Between a cabinet's upper and lower front rails, 602 mm apart and 40 mm deep, an upright is needed that parts a door opening from a stack of three drawers. Taking mid-height, the upright's centreline and the rails' front faces as datum, two crosspieces 25 mm high and 40 mm deep meet its right side at heights of ±104.5 mm, each on 8 mm dowels 11 and 29 mm back; an 18 mm board stands behind it, centred 3.5 mm to the right, on 8 mm dowels at ±200 mm. Each rail has a hole for one 8 x 30 mm dowel, 12 mm deep, on the centreline and 20 mm back. The board's right face guides the drawers and must be flush with the upright's. A loaded drawer puts about 50 N on the end of a crosspiece, and up to 300 N may come down from above. Yearly need: 2,000, for heated rooms.

The right face is fixed by the board behind: its centre is 3.5 mm off and it is 18 mm thick, so flush means 12.5 mm from the centreline. Making the stile symmetrical gives a width of 25 mm. I make it 40 mm deep to match the rails, from oak planed to section with 1 mm eased edges, then crosscut and bored.

The holes for the crosspieces' dowels are 12 mm deep and leave 13 mm behind them. With two in each joint, a crosspiece can't twist when a drawer bears on its front edge. Each end has one dowel hole, 20 mm deep, because the rail takes at most 12 mm of a 30 mm dowel: the other 18 mm go into the stile, with 2 mm to spare.

Strength doesn't decide the size: 300 N on 25 x 40 mm is 0.3 MPa.

The model, in CadQuery:

```python
"""Centre stile."""

import cadquery as cq

HEIGHT = 750
BOARD = 18
POST, LEG, RAIL = 40, 70, 30
STILE = 25  # centre stile and drawer rails
EASE = 1  # radius on the long edges of the frame
CEILING = HEIGHT - BOARD
SILL, HEAD = LEG + RAIL, CEILING - RAIL
MID = (SILL + HEAD) / 2
BAY_H = HEAD - SILL
PITCH = (BAY_H + STILE) / 3
LEVELS = [SILL + i * PITCH for i in range(3)]  # what the drawers slide on
DIVIDER_X = (STILE - BOARD) / 2  # centre of the board behind, whose right face is flush with the stile's
DOWEL_FACE, DOWEL_EDGE = (8, 12), (8, 20)
CROSS_DOWELS = (11, 29)  # y in a drawer rail's end
STILE_DOWELS = (MID - 200, MID + 200)  # heights of the dowels into the board behind

stile = (
    cq.Workplane("XY")
    .box(STILE, POST, BAY_H, centered=(True, False, True))
    .edges("|Z")
    .fillet(EASE)
)
for end in (">Z", "<Z"):
    stile = stile.faces(end).workplane(origin=(0, POST / 2, 0)).hole(*DOWEL_EDGE)
stile = (
    stile.copyWorkplane(cq.Workplane("YZ", origin=(STILE / 2, 0, -MID)))
    .pushPoints([(y, z - STILE / 2) for y in CROSS_DOWELS for z in LEVELS[1:]])
    .hole(*DOWEL_FACE)
    .copyWorkplane(cq.Workplane("ZX", origin=(DIVIDER_X, POST, -MID)))
    .pushPoints([(z, 0) for z in STILE_DOWELS])
    .hole(*DOWEL_FACE)
)

result = stile
```
